When a loader lifts, its pinion pushes the ram's rack upward, and this part backs up the rack's screws by closing off its top end. The rack is 24 x 24 mm; it lies on a milled seat that runs on for 22 mm above its end, with a ridge 3.5 mm high along the rack's back, and behind the seat there are 14 mm of steel that can be tapped. A fixed wall passes 31 mm in front of the seat. The drive's peak is 3.9 kN, which the rack's own sixteen screws can hold. One goes into each of 120 machines a year.

This is a back-up, so one block and one screw are enough. It is sawn from bright S235 flat and counterbored on the mill.

Its width of 24 mm matches the rack, so its back edge rests against the same ridge and the block can't turn about its single screw. It is 22 mm long, the whole of the seat that is left. It stands 25 mm off the seat, which covers the rack's full end face and leaves 6 mm to the wall that passes in front.

The M6 screw sits in the middle. Its counterbore is 12 mm deep and hides the head. With 13 mm under the head, a 25 mm screw engages 12 of the 14 mm of steel behind.

Friction under one M6 holds about 10 x 0.15 = 1.5 kN. The block thus adds to the rack's screws, and couldn't replace them.

The part in CadQuery (millimetres):

```python
"""Rack end block. Drawn lying on its seat at z = 0: y points up along the rack, and the edge at x = -12 rests against the ridge."""

import cadquery as cq

CLEARANCE = {5: 5.5, 6: 6.6, 8: 9, 10: 11}  # ISO 273 medium
COUNTERBORE = {5: 10, 6: 11, 8: 14, 10: 18}  # for ISO 4762 heads
RACK_S = 24
END_BLOCK_H, END_BLOCK_T = 22, 25
SCREW = 6
GRIP = 13

END_BLOCK_SIZE = (RACK_S, END_BLOCK_H, END_BLOCK_T)

result = (
    cq.Workplane("XY")
    .box(*END_BLOCK_SIZE, centered=(True, True, False))
    .faces(">Z")
    .workplane(origin=(0, 0, END_BLOCK_T))
    .cboreHole(CLEARANCE[SCREW], COUNTERBORE[SCREW], END_BLOCK_T - GRIP)
)
```
